This plate hangs under two frame tubes of a small rover and carries both the slewing bearing of its arm and the servo that turns it; two are needed a year. From the slewing axis, with x across, M4 threads in the tubes' undersides lie at x ±42, y ±62 mm; the bearing's housing stands above the plate on four M4 screws on a 77 mm circle at 45°, 135°, 225° and 315°; and four M3 coupling screws on a 42 mm circle, at 60°, 120°, 240° and 300°, must be driven from below. The servo comes from below with its shaft on the axis, its 40.4 × 20 mm case centred at x −10.1 and 2.5 mm thick ears with 4.4 mm holes 49.5 × 10 mm apart, and it must be free to shift until the bearing has centred it, while the arm tilts the housing with 4.1 N m and all of it together weighs 17 N.

Everything lies in one plane, so a flat plate is enough: 3.04 mm 5052, laser-cut, 104 × 146 mm. The front tube takes 4.1/0.124 + 8 = 41 N. Over the 35 mm between tube screws and housing screws that bends the plate at about 10 MPa.

The servo must float, so its window is 41.9 × 21.5 mm, 0.75 mm free all round. The ear screws go into M3 threads tapped in the plate, and the 4.4 mm ear holes shift on them by 0.7 mm before they are tightened. An M3 × 6 screw with its washer and the ear leaves 3.0 mm in the plate, so it doesn't stand out above.

Four 8 mm holes let a driver and the coupling screws through. The tube screws get 5.5 mm holes, which take up the welded frame's error. Two 56 × 22 mm slots lie near the ends.

CAD program (build123d, mm):

```python
"""Arm base."""

import math
from build123d import *

PLATE = 3.04
CLEAR3, CLEAR4 = 3.4, 4.5  # clearance holes for M3 and M4
CROSS_Y = 62
DECK_HOLE = 5.5  # for the M4 tube screws; takes up the welded frame's error
SERVO_L = 40.4
SERVO_W = 20
SERVO_AXIS = 10.1
SERVO_MID = SERVO_AXIS - SERVO_L / 2
SERVO_HOLES = [(SERVO_MID + x, y) for x in (-24.75, 24.75) for y in (-5, 5)]
SERVO_PLAY, YAW_PLAY = 0.5, 1.5  # round the case in its window; the yaw servo floats until the bearing has centred it
BASE_W, BASE_L, BASE_BOLT_X = 104, 146, 42
HOUSING_PCD = 77
DISC_PCD = 42
ACCESS_ANGLES = (60, 120, 240, 300)


def polar(radius, angle):
    return radius * math.cos(math.radians(angle)), radius * math.sin(math.radians(angle))


def circle_of(diameter, angles=(45, 135, 225, 315)):
    return [polar(diameter / 2, a) for a in angles]


def servo_cutout(play=SERVO_PLAY, hole=CLEAR3):
    """Window and ear holes of a standard servo, round its output's axis."""
    with BuildSketch() as cutout:
        with Locations((SERVO_MID, 0)):
            RectangleRounded(SERVO_L + play, SERVO_W + play, 0.8)
        with Locations(*SERVO_HOLES):
            Circle(hole / 2)
    return cutout.sketch


with BuildPart() as part:
    with BuildSketch():
        RectangleRounded(BASE_W, BASE_L, 10)
        with GridLocations(2 * BASE_BOLT_X, 2 * CROSS_Y, 2, 2):
            Circle(DECK_HOLE / 2, mode=Mode.SUBTRACT)
        with GridLocations(0, 104, 1, 2):
            SlotOverall(56, 22, mode=Mode.SUBTRACT)
        with Locations(*circle_of(HOUSING_PCD)):
            Circle(CLEAR4 / 2, mode=Mode.SUBTRACT)
        with Locations(*circle_of(DISC_PCD, ACCESS_ANGLES)):
            Circle(4, mode=Mode.SUBTRACT)  # the coupling screws go in through these, with the arm turned 30 degrees from straight ahead, anticlockwise from above
    extrude(amount=PLATE)
    extrude(servo_cutout(YAW_PLAY, 3), amount=PLATE, mode=Mode.SUBTRACT)  # M3; the ears' 4.4 holes float on these screws, which are tightened last

result = part.part
```
